One battery pack lies in each side box of a drone and comes out at the back. Design the door; it must open without tools. 120 a year.

The opening's frame is 263 mm wide. From the middle of the box's floor, heights run from -1.5 to 142.5 mm. Two headed studs stand at ±125.5 mm, 5 mm up; their necks are 5.5 mm thick and 2 mm long. M4 threads lie at ±125.5 mm, 136 mm up, for captive thumb screws that need a 6.5 mm hole.

Two stiffening channels, 240 x 20 mm, are bonded inside at heights of 21 and 120 mm. Their foam presses the pack with 200 N; a 3 g landing can make it 260. The pack's 12 mm button lies 70.5 mm up, 10.5 mm right of the middle in one box and left in the other. The pack needs air.

The studs and thumb screws suggest a door that hooks on below and screws down above. Two notches, 5.8 mm wide with flared mouths, drop over the studs' necks; lifting the door 10 mm frees it. The sheet must fit under the studs' heads, so the 2 mm necks allow 1.5 mm with 0.5 to spare.

It is cut from 7075. With the pack's 260 N spread over the 251 mm between fixings, the sheet alone would see about 205 MPa beside the middle port. Its strength is enough, but it would bow far too much, so the bonded channels are needed for stiffness.

The 38 mm port is central and reaches the button on either side, so one door fits both boxes. Six upright slots, 28 x 8 mm, let air through between the channels.

The part in CadQuery (millimetres):

```python
"""Bay door."""

import cadquery as cq

BOX_W = 263
BOX_T = 1
BAY_H = 141
DOOR_T, BAY_WALL_T = 1.5, 1.5  # the plates that the packs bend
BAR = 10
BAR_X = BOX_W / 2 - BOX_T - BAR / 2
PORT_D = 38
VENT = (28, 8)
VENT_XS = (53, 83, 113)
DOOR_STUD = (5.5, 2)
FERRULE_D = 6.5

DOOR_VENTS = [(s * x, BAY_H / 2) for s in (-1, 1) for x in VENT_XS]
low = -BAY_WALL_T
height = BAY_H
lid = BAY_WALL_T
ports = [(0, BAY_H / 2)]

plate = (
    cq.Workplane("XY")
    .box(BOX_W, height + lid - low, DOOR_T, centered=(True, False, False))
    .translate((0, low, 0))
    .edges("|Z")
    .fillet(1)
)

ferrules = (
    cq.Workplane("XY")
    .pushPoints([(s * BAR_X, height - BAR / 2) for s in (-1, 1)])
    .circle(FERRULE_D / 2)
    .extrude(DOOR_T)
)
port = cq.Workplane("XY").pushPoints(ports).circle(PORT_D / 2).extrude(DOOR_T)

vents = (
    cq.Workplane("XY")
    .pushPoints(DOOR_VENTS)
    .rect(VENT[1], VENT[0])
    .extrude(DOOR_T)
    .edges("|Z")
    .fillet(2)
)

# notches: those of the studs that its lower edge hooks over
half = (DOOR_STUD[0] + 0.3) / 2
top = BAR / 2 + half
notch = (
    cq.Workplane("XY")
    .polyline(
        [
            (half + 1.5, low - 0.5),
            (half, low + 1),
            (half, top),
            (-half, top),
            (-half, low + 1),
            (-half - 1.5, low - 0.5),
        ]
    )
    .close()
    .extrude(DOOR_T)
    .edges("|Z and >Y")
    .fillet(half - 0.1)
)

result = (
    plate.cut(ferrules)
    .cut(port)
    .cut(vents)
    .cut(notch.translate((-BAR_X, 0, 0)))
    .cut(notch.translate((BAR_X, 0, 0)))
)
```
